The arm that holds each pivot of the positioner is made of two upright steel cheeks, and it needs closing round its front edge. Take the pivot axis as zero, y rearward, z up. The edge runs level at z 135 from the roof at y 860 forward to y 0, then round the pivot at 135 mm radius through 135 degrees, then down and back at 45 degrees for 850 mm to the front wall.

The band butts against the outer cheek's inner face and covers the inner cheek's edge, 191 mm in all. The inner cheek will be cut back to suit. A boss of 158 mm diameter sits on the pivot axis. The pin pushes up to 300 kN down, 130 mm inboard of the band's middle, so the arm wants to twist. Spatter and dust outside. 20 a year.

The twist is 300 × 0.13 = 39 kN m. Two separate cheeks resist that badly, while a closed box resists it well, so the band is a structural wall as well as a cover.

At the pivot the box is 326 mm deep and 191 wide. The shear flow is 39,000,000/(2 × 326 × 191) = 313 N/mm. In 8 mm plate that is 39 MPa, so mild steel S235 will do, and it rolls easily.

One strip about 2 m long is laser-cut and rolled round the nose, with straight runs at both ends. A single piece puts no seam at the pivot, where the shear is highest. The inside radius of 127 mm clears the boss by 48 mm.

CAD program (FreeCAD, mm):

```python
"""Nose band. Here z is measured from the floor, so the pivot axis lies at z 1805; x is zero at the band's middle."""

import math
import FreeCAD as App
import Part
from FreeCAD import Vector

T8 = 7.94
T19 = 19.05
PIVOT_Z = 1805
CHEEK_X = 925
INNER_X = 715
WRAP = T8
INSIDE_X = CHEEK_X - T19
NOSE_R = 135
LIP_Y = 860
APRON_S = 850


def side(x, r):
    """Points along one side of the sheet, from lip to apron, at radius r round the nose."""
    def around(degrees):
        a = math.radians(degrees)
        return Vector(x, r * math.cos(a), PIVOT_Z + r * math.sin(a))

    lip = Vector(x, LIP_Y, PIVOT_Z + r)
    apron_top = Vector(x, (APRON_S - r) / math.sqrt(2), PIVOT_Z - (APRON_S + r) / math.sqrt(2))
    return lip, around(90), around(157.5), around(225), apron_top


def make_nose_band():
    width = INSIDE_X - INNER_X
    outer = side(-width / 2, NOSE_R)
    inner = side(-width / 2, NOSE_R - WRAP)
    edges = [
        Part.LineSegment(outer[0], outer[1]).toShape(),
        Part.Arc(outer[1], outer[2], outer[3]).toShape(),
        Part.LineSegment(outer[3], outer[4]).toShape(),
        Part.LineSegment(outer[4], inner[4]).toShape(),
        Part.LineSegment(inner[4], inner[3]).toShape(),
        Part.Arc(inner[3], inner[2], inner[1]).toShape(),
        Part.LineSegment(inner[1], inner[0]).toShape(),
        Part.LineSegment(inner[0], outer[0]).toShape(),
    ]
    return Part.Face(Part.Wire(edges)).extrude(Vector(width, 0, 0))


result = make_nose_band()
Part.show(result)
```
